This cover closes the top of a drone's electronics nose, between the front shell and the battery, against sun, rain and hosing. 20,000 a year.

Datum: centreline; y rearward from rotor centre; z above ground.
- Below: cross member, top z 746, y −192 to −152, its long edges rounded to 3 mm, with 4.2 mm screws at (±112, −167); side beams, top z 750, outside x ±166.
- Front shell: meets the deck at y −232. Its roof is at z 791.6 out to x ±72, then falls 17° sideways. A 6 mm ledge reaches under the deck; its foam strip's top lies 0.9 below the roof line. Tongues have 7.2 mm holes at (±90, −222).
- Battery socket: head 62 × 37, corners 8, centred at y −179.5; a 3 mm gasket lies on its shoulder, z 754.
- Battery plug: 96 wide, comes down to z 764, forward to y −210.
- Antennas: 41 mm, shanks 19.8, at (±168, −198), seated at z 802.

Sun and rain point to ASA, injection-moulded with a 2.6 mm wall in a plain two-plate mould.

A recess about 123 mm wide at the top lets the battery plug down. It's open at the rear, so water runs out instead of standing round the contacts. The underside of its floor is at z 756, which squeezes the socket's gasket from 3 to 2 mm. Only the socket's head passes through, with 0.5 mm of play.

At the front the wall thins to a 1.4 mm lip that laps over the shell's ledge and presses the foam by 0.5 mm. Two hollow 7 mm pegs drop into the shell's tongues and hold its roof in line, so two screws at the rear are enough. They sit in wells that reach the cross member. A skirt along the rear edge comes down to the same height, but it stands over the member's rounded edge. Alone it would miss that edge by 0.5 mm or more for some 317 mm, and a hose could drive water into the nose. So a self-adhesive closed-cell foam strip, 5 mm wide and 1 mm thick, is stuck on the member from beam to beam before the deck goes on. It starts at y −155, where the rounding begins, and covers the rounding; the skirt's inner edge presses it to about half. Between each end of the skirt and the side beam, the room that the deck needs to drop in leaves a slit 4 mm high and under 1 mm wide. Silicone sealant fills both once the deck is screwed down: a neutral-cure one, as the acid from the common kind attacks copper. Whoever lifts the deck cuts this sealant and renews it. Raised round bosses lift the antennas to z 802.

CAD program (CadQuery, mm):

```python
"""Nose deck."""

import math
import cadquery as cq

DRAFT = 1  # deg, on moulded and die-cast walls
WALL_ROOT, RIB_ROOT = 1.3, 0.6  # radii in the inside corners of mouldings: between walls, and at the feet of ribs and pins
CLEAR = {3: 3.4, 4: 4.5, 5: 5.5, 6: 6.6, 8: 9}  # ISO 273 medium


def sin(degrees):
    return math.sin(math.radians(degrees))


ARM_Z = 706
BEAM_HALF = 44
BEAM_TOP = ARM_Z + BEAM_HALF
CROSS_HIGH = 80
CROSS_TOP = ARM_Z + CROSS_HIGH / 2
NOSE_WALL = 2.6
NOSE_SEAM = -232
NOSE_REAR = -151
DECK_HALF = 189
LAP_LIP = 1.4
LAP_LONG = 6.2
LAP_HALF = 184
DECK = ((0, -286, 791), (0, -0.012, 1))
ROOF = ((72, -286, 791), (36, -1.4, 118))
RTK_X = 168
RTK_Y = -198
RTK_BOSS_D = 62
RTK_STEP = 802
SOCKET_HEAD = (-31, 31, -198, -161)
RECESS_FLOOR = 758.6
DECK_SCREWS = [(x, -167) for x in (112, -112)]
NOSE_TIES = [(x, -222) for x in (90, -90)]
TIE_D = 7
TIE_END = 775


def height_on(facet, x, y, inset=0):
    """Where the upright through (x, y) meets a facet, or the wall's inside."""
    point, normal = cq.Vector(*facet[0]), cq.Vector(*facet[1]).normalized()
    return point.z - (normal.x * (abs(x) - point.x) + normal.y * (y - point.y) + inset) / normal.z


def level(z):
    return cq.Workplane("XY", origin=(0, 0, z))


def rect(u0, u1, v0, v1, r):
    """A sketch of a rectangle with rounded corners."""
    return (
        cq.Sketch()
        .push([((u0 + u1) / 2, (v0 + v1) / 2)])
        .rect(u1 - u0, v1 - v0)
        .reset()
        .vertices()
        .fillet(r)
    )


def inside_corners(body, low, high):
    """The edges between these heights at which two faces meet in a notch of 30 degrees or more."""
    solid = body.solids().val()

    def is_notch(edge):
        middle = edge.positionAt(0.5)
        if not low <= middle.z <= high:
            return False
        faces = edge.ancestors(solid, "Face").Faces()
        if len(faces) != 2:
            return False
        n1, n2 = (face.normalAt(middle).normalized() for face in faces)
        # beside a notch there is material, beside a ridge there is air
        return n1.cross(n2).Length > sin(30) and solid.isInside(middle + (n1 - n2) * 0.05)

    return body.edges().filter(is_notch)


def under_roof(inset, half, front, rear):
    """A block that ends at this depth under the nose's top."""
    body = cq.Workplane("XY", origin=(0, front, BEAM_TOP - 20)).box(
        2 * half, rear - front, 150, centered=(True, False, False)
    )
    (px, py, pz), (nx, ny, nz) = ROOF
    for point, normal in (DECK, ROOF, ((-px, py, pz), (-nx, ny, nz))):
        normal = cq.Vector(*normal).normalized()
        plane = cq.Plane(cq.Vector(*point) - normal * inset, normal.cross(cq.Vector(0, 1, 0)), normal)
        body = body.cut(cq.Workplane(plane).rect(3000, 3000).extrude(500))
    return body


def deck_body(wall):
    """The nose's top behind the seam: shoulders, antenna bosses and the recess for the battery's plug."""
    under = BEAM_TOP + 0.1 - bool(wall)
    side = [
        (DECK_HALF - wall, NOSE_SEAM - 20),
        (DECK_HALF - wall, -176 - wall),
        (172 - wall, -176 - wall),
        (160 - wall, NOSE_REAR - wall),
    ]
    plan = side + [(-x, y) for x, y in reversed(side)]
    body = under_roof(wall, 300, NOSE_SEAM + 0.2 - 5 * bool(wall), 0).intersect(
        level(under).polyline(plan).close().extrude(800 - under, taper=DRAFT)
    )
    for x in (RTK_X, -RTK_X):
        boss = (
            cq.Workplane("XZ", origin=(x, RTK_Y, 0))
            .polyline([
                (0, under),
                (RTK_BOSS_D / 2 + 2 - wall, under),
                (RTK_BOSS_D / 2 - wall, RTK_STEP - wall),
                (0, RTK_STEP - wall),
            ])
            .close()
            .revolve(360, (0, 0, 0), (0, 1, 0))
            .faces(">Z")
            .edges()
            .fillet(max(3 - wall, WALL_ROOT))
        )
        body = body.union(boss)
    recess = (
        level(800)
        .placeSketch(rect(-62 - wall, 62 + wall, -222 - wall, -100, 10))
        .extrude(RECESS_FLOOR - wall - 800, taper=3)
    )
    well_floor = under - 1 if wall else BEAM_TOP + 0.5
    wells = level(800).pushPoints(DECK_SCREWS).circle(6 + wall).extrude(well_floor - 800, taper=DRAFT)
    return body.cut(recess).cut(wells)


def socket_head(grown=0):
    left, right, front, rear = SOCKET_HEAD
    return rect(left - grown, right + grown, front - grown, rear + grown, 8 + grown)


deck = deck_body(0).cut(deck_body(NOSE_WALL))
deck = inside_corners(deck, BEAM_TOP + 1, RTK_STEP).fillet(WALL_ROOT)
deck = inside_corners(deck, BEAM_TOP, BEAM_TOP + 1).fillet(RIB_ROOT)

lap = (LAP_HALF + 1, NOSE_SEAM, NOSE_SEAM + LAP_LONG + 0.5)
deck = deck.cut(under_roof(LAP_LIP, *lap).cut(under_roof(3 * NOSE_WALL, *lap)))

skirt = [(159.8, NOSE_REAR - 0.2), (165.7, -163.5), (165.7, -166), (164.9, -166), (158.6, NOSE_REAR - NOSE_WALL + 0.2)]
deck = deck.union(
    level(BEAM_TOP + 0.1)
    .polyline(skirt + [(-x, y) for x, y in reversed(skirt)])
    .close()
    .extrude(CROSS_TOP - BEAM_TOP - 0.1, taper=DRAFT)
)  # down to the height of the cross member's top, between the beams; foam on the member's rounded edge and sealant at both ends close the gaps
deck = deck.union(
    level(BEAM_TOP + 0.4).pushPoints(DECK_SCREWS).circle(14 / 2).extrude(CROSS_TOP - BEAM_TOP - 0.4, taper=3)
)

for x, y in NOSE_TIES:
    top = height_on(ROOF, x, y, NOSE_WALL / 2)
    deck = deck.union(level(top).pushPoints([(x, y)]).circle(TIE_D / 2).extrude(TIE_END - top, taper=0.55))
    deck = deck.cut(
        level(TIE_END).pushPoints([(x, y)]).circle((TIE_D - 3.6) / 2).extrude(top - 1.5 - TIE_END, taper=DRAFT)
    )

deck = (
    deck
    .cut(level(CROSS_TOP).pushPoints(DECK_SCREWS).circle(CLEAR[4] / 2).extrude(900 - CROSS_TOP))
    .cut(level(CROSS_TOP).pushPoints([(RTK_X, RTK_Y), (-RTK_X, RTK_Y)]).circle(20 / 2).extrude(900 - CROSS_TOP))
    .cut(level(CROSS_TOP).placeSketch(socket_head(0.5)).extrude(900 - CROSS_TOP))
)

result = deck
```
